- We need 600 a year of a pin that touches the back of a silicon wafer. Three together lift it off a hot stage in a plasma chamber and set it down again.
- All heights are from the pin's foot, which rests on the floor of a 3 mm hole, 9 mm deep, in an aluminium carrier.
- A bought retaining clip for a 2.3 mm groove, 0.6 mm thick, lies in a 0.8 mm slit in the carrier, centred at 3 mm.
- At full lift the stage fills the height from 15 to 55 mm, and the wafer's back lies at 75 mm. The pin runs in a 4.2 mm hole through the stage and sinks 23 mm from there.
- Load: at most a whole 200 mm wafer, about 0.5 N, along the pin. A test stand runs it upside down.
- Oxygen and nitrogen plasma, 0.001 mbar, stage estimated at 230 °C. No dust, and no replacement within two years, or about 2.1 million lifts.

Oxygen plasma would eat a plastic pin, and a metal one could leave traces on the wafer. Alumina withstands plasma and heat and is hard enough to shed little. The blank is pressed, turned while still soft and fired. Firing shrinks it unevenly, so it is then ground all over, which also gives the three pins one length.

The load is tiny: 0.5 N through the 2 mm tip is 0.5/3.14 = 0.16 MPa. The holes set the diameters. A 2.97 mm shank slides into the 3 mm seat and has 0.6 mm all round in the stage. The last 13 mm are 2 mm across, which leaves 1.1 mm where a leaning pin strays furthest. A 3 mm long taper joins the two.

The tip's edge is rounded to 0.6 mm, so no sharp ceramic corner meets the wafer.

The groove is 0.8 mm wide for a 0.6 mm clip, so the pin is kept but not clamped. It lies inside the seat, where the bending from a sideways knock has fallen to about a third.

CAD program (CadQuery, mm):

```python
"""Wafer pin. It stands unclamped on the floor of its seat; a clip in its groove keeps it there."""

import cadquery as cq

EDGE_BREAK = 0.4
PIN_D = 2.97
PIN_TIP_D = 2
PIN_L = 75
PIN_TIP_L = 13
PIN_TAPER, PIN_TIP_R, PIN_GROOVE_Z, PIN_GROOVE_W = 3, 0.6, 3, 0.8
PIN_CLIP = (2.3, 6, 0.6, 1.95)  # groove, outside, thickness, mouth

step, low, high, root = PIN_L - PIN_TIP_L, PIN_GROOVE_Z - PIN_GROOVE_W / 2, PIN_GROOVE_Z + PIN_GROOVE_W / 2, PIN_CLIP[0] / 2
pin = (
    cq.Workplane("XZ")
    .polyline([(0, 0), (PIN_D / 2, 0), (PIN_D / 2, low), (root, low), (root, high), (PIN_D / 2, high),
               (PIN_D / 2, step - PIN_TAPER), (PIN_TIP_D / 2, step), (PIN_TIP_D / 2, PIN_L), (0, PIN_L)])
    .close()
    .revolve(360, (0, 0), (0, 1))
    .faces("<Z").edges().chamfer(EDGE_BREAK)
    .faces(">Z").edges().fillet(PIN_TIP_R)
)

result = pin
```
